Each leg of a walking toy is a lever, and this piece at the end of the drive shaft rocks it to and fro.

Datum: x along the shaft from the toy's middle.
- Shaft: steel, 4 mm across, ending at x 27.6. From x 22.2 outward it has a flat 0.5 mm deep, which sets the piece's angle.
- Shaft bearing: ends at x 22, 7.6 mm across.
- Lever: ABS, from x 24.25 to 27.75, with a slot 11.2 mm wide. The slot's middle lies 20 mm above the lever's pivot. It must swing 7.2° each way.
- A fixed rib stands at x 28.15.
- Torque: up to 48 mN·m at 65 rpm.
- At the ends of the swing, a 67 N push on the foot, 90 mm below the pivot, comes back as 67 × 90/20 = 301 N.
- Greased. 400,000 a year, two in each toy.

The swing asks for a throw of 20 × sin 7.2° = 2.5 mm, and the 301 N decides the shape. A moulded pin, 4 mm thick and standing beside the shaft, would see 301 × 1.75/6.28 = 84 MPa at its root, more than acetal stands. So I make the pin an eccentric round the shaft, 11 mm across to fill the slot. The push then goes straight through to the steel. On the slot's straight side the eccentric bears along a line, 3.2 mm long up to its chamfer. With a joint contact stiffness of 1470 MPa for acetal on ABS, the pressure peaks at √(301/3.2 × 1470/(π × 5.5)) = 89 MPa, on a strip 1.3 mm wide. Under such a line ABS starts to yield at some 1.7 × 43 = 73 MPa, so the full push can leave a mark in the lever, about 0.67²/(2 × 5.5) = 0.04 mm deep at most. Beside the slot's 0.2 mm of play that does no harm.

Acetal slides well on ABS with grease and grips the shaft by a light press fit. The bore has the shaft's flat, which sets the angle and stops against the step where the flat begins. A hub, 7.4 mm across, reaches inward to that step and stays 0.2 mm off the bearing.

One side of the eccentric is some 6 mm thick. Three blind holes, 2 mm across, core it out, so that it sinks less as it cools. The outer end lies flush with the lever, 0.4 mm from the rib.

The model, in FreeCAD:

```python
"""Crank. The shaft, the brief's x, lies along z here, still measured from the toy's middle; the throw lies along this program's x. The flat in its bore clocks it, and stops on the shaft's step."""

import math

import FreeCAD as App
import Part
from FreeCAD import Vector

LINK_X = 26
LINK_THICK = 3.5
CRANK_R = 2.5
CRANK_PIN = 11
CRANK_HUB, CRANK_FACE = 7.4, LINK_X - LINK_THICK / 2 - 0.2
SHAFT_D = 4
SHAFT_HALF = 27.6
BEARING_X = 22
FLAT_X = BEARING_X + 0.2
FLAT_DEEP = 0.5
TIGHT = 0.05


def slab(lo, hi):
    """The box between two corners."""
    return Part.makeBox(*(b - a for a, b in zip(lo, hi)), Vector(*lo))


def beyond_flat(play=0.0):
    """What the flat takes off the shaft's left end."""
    return slab((-SHAFT_D, -SHAFT_D, FLAT_X), (FLAT_DEEP - SHAFT_D / 2 - play, SHAFT_D, SHAFT_HALF + 2))


end = LINK_X + LINK_THICK / 2
disc = Part.makeCylinder(CRANK_PIN / 2, end - CRANK_FACE, Vector(CRANK_R, 0, CRANK_FACE))
disc = disc.makeChamfer(0.3, [e for e in disc.Edges if e.CenterOfMass.z > end - 0.01])
hub = Part.makeCylinder(CRANK_HUB / 2, CRANK_FACE - FLAT_X, Vector(CRANK_R / 3, 0, FLAT_X))
p = disc.fuse(hub).removeSplitter()

bore = (SHAFT_D - TIGHT) / 2
lead_in = Part.makeCone(bore + 0.3, bore, 0.4, Vector(0, 0, FLAT_X))
straight = Part.makeCylinder(bore, end - FLAT_X - 0.4, Vector(0, 0, FLAT_X + 0.4))
p = p.cut(lead_in.fuse(straight).cut(beyond_flat(-TIGHT / 2)).removeSplitter())

for angle in (-70, 0, 70):
    a = math.radians(angle)
    at = Vector(CRANK_R + 3 * math.cos(a), 3 * math.sin(a), end - 2.3)
    p = p.cut(Part.makeCylinder(1, 2.3, at))  # they core the thick side out

result = p.removeSplitter()
Part.show(result)
```
